Design the removable cover for a satellite aerial on the deck of a small unmanned boat. It keeps out spray and rain, and comes off by hand.

All heights are from the flat seat on which it closes:

- The seat is 92 mm across. A flat ring seal lies on it, 80 mm inside and 90 mm outside, 1.25 mm thick when squeezed.
- A male M80 x 2 spigot stands 16 mm above the seat. Its thread starts at 4.5 mm, above a relief, and ends in a 1.5 mm chamfer.
- The aerial inside is 60 mm across and reaches 6 mm above the seat. It looks straight up, so nothing that conducts may lie over it.

The cover carries no load but knocks and the hand that turns it. It lives in salt air and full sun. We need 60 a year.

Radio must pass and the sun must not make it brittle, which points to ASA. At 60 a year I turn it from bar: the thread and the sealing rim come true to each other, and no mould has to be paid for.

The skirt is 90 mm across, the same as the seal, and 16 mm high. Above it the outside tapers to 84 mm at a height of 50 mm, with a 10 mm radius round the top edge.

Inside, a plain mouth of 81 mm, 4 mm deep, drops over the spigot before the thread starts. The M80 x 2 thread then runs to 20.5 mm, and its bore goes on to 25 mm so that the tool can run out. The spigot ends about 15 mm above the rim, so the seal closes before anything bottoms.

The bore above is 72 mm, to a depth of 45 mm. That clears the aerial and leaves a 5 mm roof.

CAD program (build123d, mm):

```python
"""Dome. z = 0 is its rim, which stands 1.25 mm above the seat, on the squeezed seal."""

from build123d import *

DOME_THREAD = 80
DOME_SPIGOT = 16
DOME_D = 90
DOME_TOP_D = 84
DOME_H = 50
DOME_SKIRT = 16
DOME_R = 10
DOME_RELIEF = 4.5
DOME_BORE = 72
DOME_DEPTH = 45
DOME_MOUTH = (81, 4)
BASE = (Align.CENTER, Align.CENTER, Align.MIN)

with BuildPart() as dome:
    Cylinder(DOME_D / 2, DOME_SKIRT, align=BASE)
    with Locations((0, 0, DOME_SKIRT)):
        Cone(DOME_D / 2, DOME_TOP_D / 2, DOME_H - DOME_SKIRT, align=BASE)
    fillet(dome.edges().group_by(Axis.Z)[-1], DOME_R)
    Cylinder(DOME_THREAD / 2, DOME_SPIGOT + 2 * DOME_RELIEF, align=BASE, mode=Mode.SUBTRACT)  # M80 x 2 and its run-out
    Cylinder(DOME_MOUTH[0] / 2, DOME_MOUTH[1], align=BASE, mode=Mode.SUBTRACT)
    Cylinder(DOME_BORE / 2, DOME_DEPTH, align=BASE, mode=Mode.SUBTRACT)

result = dome.part
```
